A direct-drive motor turns a robot's upper arm through this hollow shaft, with 9 N m at the peak and up to 47 N m of tilting from the stretched arm. Heights run from its lower end. A bearing of 50 mm bore sits at 15 to 22 mm with a 55.5 mm wave spring above it to 24.8 mm, the rotor of 72 mm bore at 34 to 63 mm, and a pressed bearing of 60 mm bore at 140 to 150 mm. The arm is screwed on at 154 mm with six M4 on a 51 mm circle. A 42 mm bearing, 7 mm wide, is sunk 5 mm into the top and carries a second shaft, 34 mm thick, that runs through the middle. While that one stands still, belts fold the forearm against the upper arm, each 180 mm long, and the wafer moves straight in or out. An encoder ring hangs below on four M3 on a 43 mm circle. Annual quantity: 200.

Twist between motor and arm shows directly at the wafer, which moves in or out by up to 360 mm times the angle, so stiffness comes first and the shaft is stainless 303, turned from hollow bar. The 36 mm bore leaves 1 mm round the inner shaft. Between rotor and upper bearing the outside is 46 mm, and 9 N m twists those 71 mm by 0.00003 rad, or 0.01 mm at the wafer.

The two bearings stand about 126 mm apart, so 47 N m of tilting loads each with about 370 N.

The lower journal is 49.98 mm and slides, so the spring can lift the shaft against its upper bearing. The upper journal is 60.02 mm and is pressed, against a 6 mm collar. The top recess is 5.2 mm deep, so the small bearing never touches its floor. Six M4 threads, 7.5 mm deep, fit in the wall round it.

The part in CadQuery (millimetres):

```python
"""Outer shaft; its lower end is at z = 12."""

import math
import cadquery as cq

PITCH = {2: 0.4, 3: 0.5, 4: 0.7, 5: 0.8, 6: 1}
EDGE, LEAD_IN = 0.5, 0.3
PILOT_PLAY = 0.04
PRESS = 0.02
END_GAP = 0.2  # at the one of two stacked faces that must not seat
CARRIAGE_Z = 379
CARRIAGE_H = 130
COLUMN_Z = CARRIAGE_Z + CARRIAGE_H
HOUSING_H = 155
SPIGOT_H = 3
WEB_Z = (20, 34)
STATOR_Z = 48
JOURNAL_END = 12
RING_PCD = 43
TORQUE_MOTOR = dict(od=115, stack=25, overhang=6.5, gap_d=87, bore=72, rim=2.8, slots=24, poles=28)
WEB_BEARING, CAP_BEARING, SHOULDER_BEARING = (50, 65, 7), (60, 78, 10), (30, 42, 7)
WAVE_OD = 55.5
WAVE_H = 2.8
OUTER_BORE, OUTER_WAIST, OUTER_COLLAR, ROTOR_SHOULDER_R, LINK_PCD = 36, 46, 6, 38.5, 51
UPPER_HOUSING_Z = COLUMN_Z + HOUSING_H
CAP_Z = UPPER_HOUSING_Z + HOUSING_H
UPPER_Z = 830
BEARING_PILOT = 2
RING_TAP = 7
LINK_TAP = 7.5


def polar(r, az):
    return r * math.cos(math.radians(az)), r * math.sin(math.radians(az))


def circle_of(pcd, count, start=0):
    return [polar(pcd / 2, start + 360 * k / count) for k in range(count)]


def holes(points, z, d, depth):
    """Cutters from level z; a negative depth goes down."""
    return cq.Workplane("XY", origin=(0, 0, z)).pushPoints(points).circle(d / 2).extrude(depth)


def tapped(body, points, z, m, depth):
    """Blind thread, with the core hole two pitches deeper."""
    core_depth = depth + math.copysign(2 * PITCH[m], depth)
    return body.cut(holes(points, z, m, depth)).cut(holes(points, z, m - PITCH[m], core_depth))


def broken(profile):
    """A turned outline of (r, z) corners; a third number chamfers that corner."""
    points = []
    for before, corner, after in zip(profile[-1:] + profile[:-1], profile, profile[1:] + profile[:1]):
        for r, z, *_ in (before, after) if len(corner) == 3 else ():
            share = corner[2] / math.hypot(r - corner[0], z - corner[1])
            points.append((corner[0] + (r - corner[0]) * share, corner[1] + (z - corner[1]) * share))
        points += [corner] * (len(corner) == 2)
    return points


RING_HOLES = circle_of(RING_PCD, 4, 45)
LINK_HOLES = circle_of(LINK_PCD, 6, 30)
CAP_BEARING_Z = CAP_Z - SPIGOT_H
ROTOR_Z = (STATOR_Z - 2, STATOR_Z + TORQUE_MOTOR["stack"] + 2)


def rotor_end(bore):
    """The shaft's lower part, up from the encoder's end: journal, spring's shoulder, rotor's shoulder and seat.

    The journal slides in the web bearing; a wave spring lifts the shaft against its upper bearing and so preloads both."""
    journal, seat, spring = (WEB_BEARING[0] - PRESS) / 2, (TORQUE_MOTOR["bore"] - PILOT_PLAY) / 2, WEB_Z[1] + WAVE_H
    return [(bore / 2, JOURNAL_END, LEAD_IN), (journal, JOURNAL_END, EDGE), (journal, spring), (WAVE_OD / 2, spring), (WAVE_OD / 2, ROTOR_Z[0] - 3),
            (ROTOR_SHOULDER_R, ROTOR_Z[0] - 3), (ROTOR_SHOULDER_R, ROTOR_Z[0]), (seat, ROTOR_Z[0]), (seat, ROTOR_Z[1], EDGE)]


OUTER_TOP = UPPER_Z - UPPER_HOUSING_Z
SHOULDER_BEARING_Z = UPPER_Z + BEARING_PILOT - SHOULDER_BEARING[2]
SHOULDER_SEAT = SHOULDER_BEARING_Z - END_GAP - UPPER_HOUSING_Z


def outer_shaft_profile():
    journal, shoulder, seat = (CAP_BEARING[0] + PRESS) / 2, CAP_BEARING_Z - UPPER_HOUSING_Z, SHOULDER_SEAT
    return [*rotor_end(OUTER_BORE), (OUTER_WAIST / 2, ROTOR_Z[1]), (OUTER_WAIST / 2, shoulder - OUTER_COLLAR), (journal + 2.5, shoulder - OUTER_COLLAR), (journal + 2.5, shoulder), (journal, shoulder),
            (journal, OUTER_TOP, EDGE), (SHOULDER_BEARING[1] / 2, OUTER_TOP, LEAD_IN), (SHOULDER_BEARING[1] / 2, seat), (OUTER_BORE / 2, seat)]


shaft = cq.Workplane("XZ").polyline(broken(outer_shaft_profile())).close().revolve(360, (0, 0, 0), (0, 1, 0))
shaft = tapped(shaft, RING_HOLES, JOURNAL_END, 3, RING_TAP)
shaft = tapped(shaft, LINK_HOLES, OUTER_TOP, 4, -LINK_TAP)

result = shaft
```
